- Links a switch box's earth stud to the two spring leaves that grip the earth bar of an indoor bus duct.
- Datum: the corner where the box's flat back meets its end wall, both outer faces, level with the stud.
- Stud: M6, through the end wall, 43 mm from the back towards the front.
- Leaves: 16 mm wide, one each side, 1.5 mm apart at their root. Their centre is 30 mm sideways from the stud and 16 mm in from the end wall's face. Two 4 mm rivets hold them, 10 and 22 mm out from the back, which is 14 mm further than on the live stabs, so that earth connects first.
- Room: 4 mm between the back and the duct's face.
- Current: earth faults only. The load's earth wire is 10 AWG (5.3 mm²) at most.
- 2,000 a year.

Stud and leaves lie on different faces of the box, so the link has to turn two corners. A single strip of ETP copper does it without a joint. At 2,000 a year it is cut by laser and bent, with no die, then tinned so that the contact faces stay clean.

The strip is 1.5 mm thick, which fills the gap between the leaves, and 16 mm wide like them. From the stud it runs down the end wall, then flat along the back. There it uses 1.5 of the 4 mm before the duct. Seen on the back it is L-shaped, because the leaves sit 30 mm to the side. The last leg stands 30.5 mm out from the back and carries the rivet holes at 10 and 22 mm, which gives earth its lead.

The narrowest copper is beside the 6.6 mm stud hole: (16 − 6.6) × 1.5 = 14.1 mm². That is over twice the section of the largest earth wire, so the wire heats first.

CAD program (FreeCAD, mm):

```python
"""Earth stab."""

import FreeCAD as App
import Part
from FreeCAD import Vector

LENGTH = 404
RIVET4_HOLE = 4.2
EARTH_X, EARTH_Z = -110, 43
STAB_RIVET_ZS = (4, -8)
STAB_ROOT = -16.5
EARTH_STAB = (-80, 388, -14)  # earth bar 6.35 thick, 36 behind the face: it is met 8 before the bus bars
COPPER = 1.5
STRAP = 16


def bent(corner, a, b, t, radius, width):
    """A strip with legs a and b from its outer corner, with this inside radius."""
    u, v = Vector(a).normalize(), Vector(b).normalize()
    outside = radius + t
    centre = corner + (u + v) * outside
    middle = (u + v).normalize()
    outer = Part.Arc(centre - v * outside, centre - middle * outside, centre - u * outside)
    inner = Part.Arc(centre - u * radius, centre - middle * radius, centre - v * radius)
    end_a, end_b = corner + a, corner + b
    profile = Part.Wire([
        Part.LineSegment(end_a, centre - v * outside).toShape(),
        outer.toShape(),
        Part.LineSegment(centre - u * outside, end_b).toShape(),
        Part.LineSegment(end_b, end_b + u * t).toShape(),
        Part.LineSegment(end_b + u * t, centre - u * radius).toShape(),
        inner.toShape(),
        Part.LineSegment(centre - v * radius, end_a + v * t).toShape(),
        Part.LineSegment(end_a + v * t, end_a).toShape(),
    ])
    across = u.cross(v) * width
    return Part.Face(profile).translated(across * -0.5).extrude(across)


x, y, z = Vector(*EARTH_STAB) - Vector(EARTH_X - COPPER / 2, LENGTH, -STAB_ROOT)
upright = bent(Vector(0, COPPER, -COPPER), Vector(0, 0, EARTH_Z + 9 + COPPER),
               Vector(0, y - STRAP / 2 - COPPER, 0), COPPER, COPPER, STRAP)
tail = bent(Vector(x, y, 0), Vector(0, 0, z), Vector(-x, 0, 0), COPPER, COPPER, STRAP)
stab = upright.fuse(tail).removeSplitter()

holes = [Part.makeCylinder(6.6 / 2, 3 * COPPER, Vector(0, -COPPER, EARTH_Z), Vector(0, 1, 0))]
for h in STAB_RIVET_ZS:
    holes.append(Part.makeCylinder(RIVET4_HOLE / 2, 3 * COPPER,
                                   Vector(x - 2 * COPPER, y, EARTH_STAB[2] + h), Vector(1, 0, 0)))
stab = stab.cut(holes)

result = stab
Part.show(result)
```
